Molten gallium spilled inside a vacuum evaporation source must not run across the flange into its three electrical ports, so each port gets a raised guard, 120 a year in all. Heights count from the flange's inner floor, where each port is a 16 mm hole with a counterbore 19.5 mm wide and 0.5 mm deep; in one port four bare conductors of 1.5 mm on a 9 mm circle carry up to 60 V and turn sideways about 14 mm up. That port's guard also seats a ceramic disc, 15.8 mm across and 2 mm thick, with its rear face 11 mm up, and everything must suit ultra-high vacuum and a 250 °C bakeout.

The guard is turned from 316L, which welds to a stainless flange and bakes clean. It is 13.7 mm long: 0.5 mm sits in the counterbore and 13.2 mm stands above the floor as a dam, just below the conductors' bends.

The foot carries a rounded lip, 19.4 mm across and 1.5 mm high. It centres the guard in the counterbore with 0.1 mm of play and gives the weld an edge to melt.

The body is 17.6 mm outside with a 15 mm bore, so the conductors clear the wall by 2.25 mm. At the mouth the bore opens to 16 mm for a depth of 2.2 mm. This leaves a 0.5 mm ledge for the disc, whose front face then lies 0.2 mm below the rim. All three guards have this recess, so one turning program makes them all.

The part in FreeCAD (millimetres):

```python
"""Protection tube.

z = 0 is the underside of its foot, 0.5 below the flange's inner floor, and z points to the mouth.
COLLAR_TOP and COLLAR_Z count from the flange's face, 1.2 above that floor.
"""

import FreeCAD as App
import Part
from FreeCAD import Vector

SEAL_FLOOR = 1.2
PORT_BORE = 16
COLLAR_D, COLLAR_TOP = 17.6, 12
COLLAR_BORE, COLLAR_RECESS = 15, 2.2  # the mouth's recess takes the ceramic disc
BEAD_D = 19.4
BEAD_H = 1.5
COLLAR_SINK = 0.5
BEAD_R = (BEAD_D - COLLAR_D) / 2
COLLAR_Z = -SEAL_FLOOR - COLLAR_SINK
COLLAR_L = COLLAR_TOP - COLLAR_Z

bead = Part.makeCylinder(BEAD_D / 2, BEAD_H)  # weld lip
rim = [e for e in bead.Edges if abs(e.CenterOfMass.z - BEAD_H) < 1e-6]
bead = bead.makeFillet(BEAD_R, rim)
collar = Part.makeCylinder(COLLAR_D / 2, COLLAR_L)
tube = bead.fuse(collar).removeSplitter()

bore = Part.makeCylinder(COLLAR_BORE / 2, COLLAR_L + 2, Vector(0, 0, -1))
recess = Part.makeCylinder(PORT_BORE / 2, COLLAR_RECESS + 1, Vector(0, 0, COLLAR_L - COLLAR_RECESS))
tube = tube.cut(bore).cut(recess).removeSplitter()

result = tube
Part.show(result)
```
